- Pushes a rolling contact ring outward against the fixed contacts of a tap switch, and holds the ring at its height.
- Positions are radii from the switch's axis. The plunger slides in an 8 mm bore in an insulating rotor, full width from 34.7 to the open end at 55.
- Behind it a coil spring, 5.8 mm outside, starts at 34. At 19.2 mm long it gives 20 N.
- At rest the ring's inner face is at 58.2. It has a groove 3 mm wide and 0.6 deep, which runs all round.
- The ring moves inward by 1.2 mm each time it crosses a contact, and drags sideways as it rolls.
- It works in mineral oil, −25 to 100 °C, a few strokes a year.
- Each switch has three, which makes 1,500 a year.

Spring and guide have to share about 20 mm of bore. A solid plunger in front of a 19.2 mm spring would have almost no guide left, so this one is hollow: 16.5 mm of the spring lie inside it. That leaves 18 mm of shank in the bore, more than twice its diameter, so the ring's sideways drag doesn't jam it.

The shank is 7.9 mm thick, for 0.1 mm of play. Its 6 mm spring hole leaves a wall of almost 1 mm. Behind the shank 2 mm are free, against the 1.2 that the ring needs.

A 3 mm web takes the spring's push. In front of it stands a round tip, 2.6 mm thick and 2.6 long, which reaches the floor of the ring's groove. Only its rounded end goes in, with almost 0.3 mm of play on each side. The tip's end is rounded by 1 mm, so the ring can turn on it.

It is turned from free-cutting brass: shank and spring hole first, then the tip from the other end.

The part in OpenSCAD (millimetres):

```openscad
// Contact plunger. Hollow, with its spring inside: 18 of it are guided, and its nose stands out by 4.
// z points outward from the web's back, where the spring presses; at rest that is 53.2 from the switch's axis.

$fn = 96;

PLUNGER_D = 8;
PLUNGER_BORE = 6;
PLUNGER_L = 16.5;
PLUNGER_WEB = 3;
PLUNGER_HEAD = 5;
RING_GROOVE_W = 3;
RING_GROOVE_DEPTH = 0.6;

r = PLUNGER_D / 2 - 0.05;
bore = PLUNGER_BORE / 2;
nose = PLUNGER_HEAD + RING_GROOVE_DEPTH;
lip = RING_GROOVE_W / 2 - 0.2;
nose_radius = 1;

// A body of revolution about z from its half section (r, z).
module turned(points) {
    rotate_extrude() polygon(points);
}

turned(concat(
    [
        [0, 0],
        [bore, 0],
        [bore, -PLUNGER_L],
        [r - 0.3, -PLUNGER_L],
        [r, 0.3 - PLUNGER_L],
        [r, PLUNGER_WEB - 0.5],
        [r - 0.5, PLUNGER_WEB],
        [lip, PLUNGER_WEB]
    ],
    // rounded nose
    [for (a = [0 : 5 : 90])
        [lip - nose_radius + nose_radius * cos(a), nose - nose_radius + nose_radius * sin(a)]],
    [[0, nose]]
));
```
